- Joins the floor and a long wall of a wheeled transport case along their lower edge, and guards that edge against knocks and rain.
- Datum: the line where the case's underside and its outer side face meet. Floor and wall are 10 mm boards at 90 degrees. Their outer faces lie 1.5 mm inside the case's outer faces, and their edges stop 13 mm short of them.
- The case is 880 mm long. The first 33 mm at each end must stay open; a cap covers each corner out to 44.5 mm.
- Room: a board under the floor has a rebate 1.5 mm deep for this piece, which ends 34 mm in from the case's outer side face. Inside, the wall's padding starts 25 mm above the underside.
- Load: when the loaded case is lifted, the floor presses down on this piece with about 300 N, spread along it.
- 1,000 a year, with little fitting time for each.

Two boards have to be held at a right angle along 814 mm with little handwork. An extrusion in 6063-T6 does that with two slots and glue, and needs only square saw cuts.

- Each slot is 10.5 mm wide, so a 10 mm board slides in with 0.5 mm for elastic glue. A small rib stops the board 13 mm from the outer face.
- The outer legs are 33 mm wide and 1.5 mm thick, which fits the rebate with 1 mm to spare. The inner legs end at 24.5 mm, just short of the padding.
- If the floor bore only on the tip of the lower leg, the stress would be 300 N / 814 mm x 33 mm / 0.375 mm² = 32 MPa, which is low for this alloy.
- The wall's glue carries 300 N / (814 x 20 mm) = 0.02 MPa on the outer leg alone.
- A diagonal web ties the inner legs to the outer corner, which is rounded to 2.5 mm. Two shallow flutes run along each outer leg.

CAD program (CadQuery, mm):

```python
"""Bottom side edge."""

import cadquery as cq

LENGTH = 880
WALL = 1.5
LEG = 33
EDGE_R = 2.5
FLUTES, FLUTE_W, FLUTE_DEPTH = (11, 22), 2, 0.15
SLOT = 10.5
INNER_LEG = 24.5
INSET = 13
PROFILE = SLOT + 2 * WALL


def edge_section():
    half = [(0, 0)]
    for f in FLUTES:
        half += [(f - FLUTE_W / 2, 0), (f, FLUTE_DEPTH), (f + FLUTE_W / 2, 0)]
    half += [(LEG, 0), (LEG, WALL)]
    half += [(INSET, WALL), (INSET, 2 * WALL), (INSET - WALL, 2 * WALL), (INSET - WALL, WALL)]  # the panel's stop
    half += [(WALL + 1, WALL), (PROFILE - 0.5, WALL + SLOT)]  # web
    half += [(INNER_LEG, WALL + SLOT), (INNER_LEG, PROFILE), (PROFILE, PROFILE)]
    # the other leg is the same with y and z swapped
    return half + [(z, y) for y, z in reversed(half[1:-1])]


x0 = LEG - LENGTH / 2
x1 = LENGTH / 2 - LEG

result = (
    cq.Workplane("YZ")
    .workplane(offset=x0)
    .polyline(edge_section())
    .close()
    .extrude(x1 - x0)
    .edges(cq.selectors.NearestToPointSelector((0, 0, 0)))
    .fillet(EDGE_R)
)
```
